This plate closes the underside of a small robot car, ties its rear motor brackets together and keeps the battery apart from the motors. Datum: the floor, on the centre line midway between the axles; x runs to the tail.

- Bracket feet rest on it at z = 25, with M3 screws at x = 81 and 109, y = ±70. Each bracket pulls outward with 48 N.
- Its front hangs on an M4 pivot screw along x, at y = 0, z = 47, against a bush face at x = -68.5.
- The front axle swings just ahead of that face, reaching x = -69.
- Battery: front face at x = 116, 104 mm wide, z = 27 to 57, with 1.5 mm of foam before it.
- Motors reach x = 111.5; their gearboxes, beyond y = ±53, reach 113.5.
- Battery tray: M3 screws at (123.5, ±68).
- A driver must reach the pivot screw from the tail.
- The radio's aerial lies above the battery, near y = 0; sheet metal must keep clear of it.
- Floor clearance at least 18 mm; beyond x = ±55, wheels begin at y = ±88.
- 2,000 a year.

One piece of sheet can do all three jobs if its ends are folded up, so this is laser-cut 2 mm 5052-H32, bent on the brake and anodised. Its underside lies 23 mm above the floor.

At the front a tab, 40 mm wide at its root, rises to the pivot and is clamped between bush and screw head. That saves a separate front support.

At the tail a shield stands between motors and battery. It fits the narrow space there: 1 mm from the motors, and 1.5 mm from the battery for the foam. It is 104 mm wide, which covers the pack and stops 1 mm short of the gearboxes. A 32 x 19 mm notch in its top lets the driver through at z = 47, and clears the aerial.

Beside the shield the flat sheet runs on as two horns that carry the tray. Small relief slots end the shield's bend. Wings bent up 45° stiffen the sides, and the floor has a 74 x 56 mm window.

The part in CadQuery (millimetres):

```python
"""Lower plate. z = 0 is its underside, 23 mm above the floor; x and y start on the centre line midway between the axles."""

import math
import cadquery as cq

WHEELBASE = 190
AXLE_X = WHEELBASE / 2
LOWER_Z = 23  # underside of the lower plate
PIVOT_Z = 47  # the pivot screw's height above the floor
T, BEND_R = 2, 2
BEND_OUT = BEND_R + T
CORNER_R = 3
M3_HOLE = 3.4
M4_HOLE = 4.5
HALF_WIDTH = 79
WING_ANGLE, WING_ROOT, WING_TIP, WING_LENGTH = 45, 98, 56, 19.5
VENT_PITCH, VENT_LENGTH, VENT_WIDTH, VENT_AT, VENT_SLANT = 13.8, 17.5, 4, 10.5, 45
DECK_TAIL = 130
LOWER_WINDOW, LOWER_WINDOW_R = (74, 56), 5
SHIELD_X, SHIELD_HALF, SHIELD_NOTCH, RELIEF = 114.5, 52, (32, 19), 2  # the lower plate's tail is folded up between motors and pack
TAB_ROOT, TAB_R = 40, 8  # the lower plate's front hangs on the pivot screw
BRACKET_SCREW_Y = 70
BRACKET_FOOT_PITCH = 28
HANGER_SPAN = 38
PIVOT_BUSH_LENGTH = 6.5
HANGER_FACE = (HANGER_SPAN + T) / 2  # from the front axle to the face on which the pivot bush stands
PIVOT_HEAD_AT = HANGER_FACE + PIVOT_BUSH_LENGTH
PACK = (17, 104, 30)
PAD_SQUEEZED = 1.5
TRAY_HEIGHT = PACK[2] + PAD_SQUEEZED + 2 * T
TRAY_SCREW_X = 123.5
TRAY_SCREW_Y = 68
TRAY_TOP = LOWER_Z + T + TRAY_HEIGHT


def polar(radius, angle):
    return radius * math.cos(math.radians(angle)), radius * math.sin(math.radians(angle))


def hinge(x, y, toward):
    """Where a bend starts on the underside: x runs along the bend, y toward the flange."""
    return cq.Plane((x, y, 0), (*polar(1, toward - 90), 0), (0, 0, 1))


def beyond(start, angle, outside=BEND_OUT):
    """The outer face of the flange that follows a bend."""
    cos, sin = polar(1, angle)
    origin = start.toWorldCoords((0, outside * sin, outside * (1 - cos)))
    return cq.Plane(origin, start.xDir, start.zDir * cos - start.yDir * sin)


def fold(start, angle, width, outline):
    """A bend and the flange that follows it."""
    bend = (
        cq.Workplane(cq.Plane(start.origin, start.xDir, start.yDir * -1))
        .rect(width, T, centered=(True, False))
        .revolve(angle, (0, BEND_OUT, 0), (1, BEND_OUT, 0))
    )
    flange = cq.Workplane(beyond(start, angle)).placeSketch(outline).extrude(T)
    return bend.union(flange)


def tongue(root, base, height, radius):
    """An outline that tapers from its root, at y = base, to a round end about (0, height)."""
    half = root / 2
    lean = math.degrees(math.atan2(base - height, half) + math.acos(radius / math.hypot(half, height - base)))
    x, y = polar(radius, lean)
    return (
        cq.Sketch()
        .segment((-x, height + y), (-half, base))
        .segment((half, base))
        .segment((x, height + y))
        .arc((0, height + radius), (-x, height + y))
        .assemble()
    )


def wing():
    outline = (
        cq.Sketch()
        .polygon([
            (-WING_ROOT / 2, 0),
            (WING_ROOT / 2, 0),
            (WING_TIP / 2, WING_LENGTH),
            (-WING_TIP / 2, WING_LENGTH),
            (-WING_ROOT / 2, 0),
        ])
        .vertices(">Y")
        .fillet(CORNER_R)
        .reset()
        .push([(i * VENT_PITCH, VENT_AT) for i in (-1, 0, 1)])
        .slot(VENT_LENGTH - VENT_WIDTH, VENT_WIDTH, -VENT_SLANT, mode="s")
    )
    return fold(hinge(0, HALF_WIDTH, 90), WING_ANGLE, WING_ROOT, outline)


FOOT_SCREWS = [(AXLE_X + j * BRACKET_FOOT_PITCH / 2, k * BRACKET_SCREW_Y) for k in (-1, 1) for j in (-1, 1)]
TRAY_SCREWS = [(TRAY_SCREW_X, k * TRAY_SCREW_Y) for k in (-1, 1)]


def lower_plate():
    """The tail is folded up as a shield between the motors and the pack; on each side of it a horn carries the battery tray."""
    front, root = -AXLE_X + PIVOT_HEAD_AT + BEND_OUT, SHIELD_X - BEND_OUT
    rise = LOWER_Z + BEND_OUT  # where the upright tab and the shield begin

    side = [(front, HALF_WIDTH), (DECK_TAIL, HALF_WIDTH), (DECK_TAIL, SHIELD_HALF + RELIEF), (root, SHIELD_HALF + RELIEF)]
    base = (
        cq.Workplane("XY")
        .polyline([(x, -y) for x, y in side] + side[::-1])
        .close()
        .extrude(T)
        .edges("|Z and (<X or >X)")
        .fillet(CORNER_R)
    )
    reliefs = (
        cq.Workplane("XY")
        .pushPoints([(root, k * (SHIELD_HALF + RELIEF / 2)) for k in (-1, 1)])
        .slot2D(2 * RELIEF, RELIEF)
        .extrude(T)
    )
    window = (
        cq.Workplane("XY")
        .box(*LOWER_WINDOW, T, centered=(True, True, False))
        .edges("|Z")
        .fillet(LOWER_WINDOW_R)
    )
    screws = cq.Workplane("XY").pushPoints(FOOT_SCREWS + TRAY_SCREWS).circle(M3_HOLE / 2).extrude(T)
    base = base.cut(reliefs).cut(window).cut(screws)

    tab = (
        tongue(TAB_ROOT, 0, PIVOT_Z - rise, TAB_R)
        .reset()
        .push([(0, PIVOT_Z - rise)])
        .circle(M4_HOLE / 2, mode="s")
    )

    # its notch clears the aerial, and lets a driver through to the pivot screw
    top = TRAY_TOP - rise
    notch_x, notch_y = SHIELD_NOTCH[0] / 2, top - SHIELD_NOTCH[1]
    shield = (
        cq.Sketch()
        .polygon([
            (-SHIELD_HALF, 0),
            (SHIELD_HALF, 0),
            (SHIELD_HALF, top),
            (notch_x, top),
            (notch_x, notch_y),
            (-notch_x, notch_y),
            (-notch_x, top),
            (-SHIELD_HALF, top),
            (-SHIELD_HALF, 0),
        ])
        .vertices("not <Y")
        .fillet(CORNER_R)
        .reset()
    )

    left = wing()
    return (
        base.union(left)
        .union(left.mirror("XZ"))
        .union(fold(hinge(front, 0, 180), 90, TAB_ROOT, tab))
        .union(fold(hinge(root, 0, 0), 90, 2 * SHIELD_HALF, shield))
    )


result = lower_plate()
```
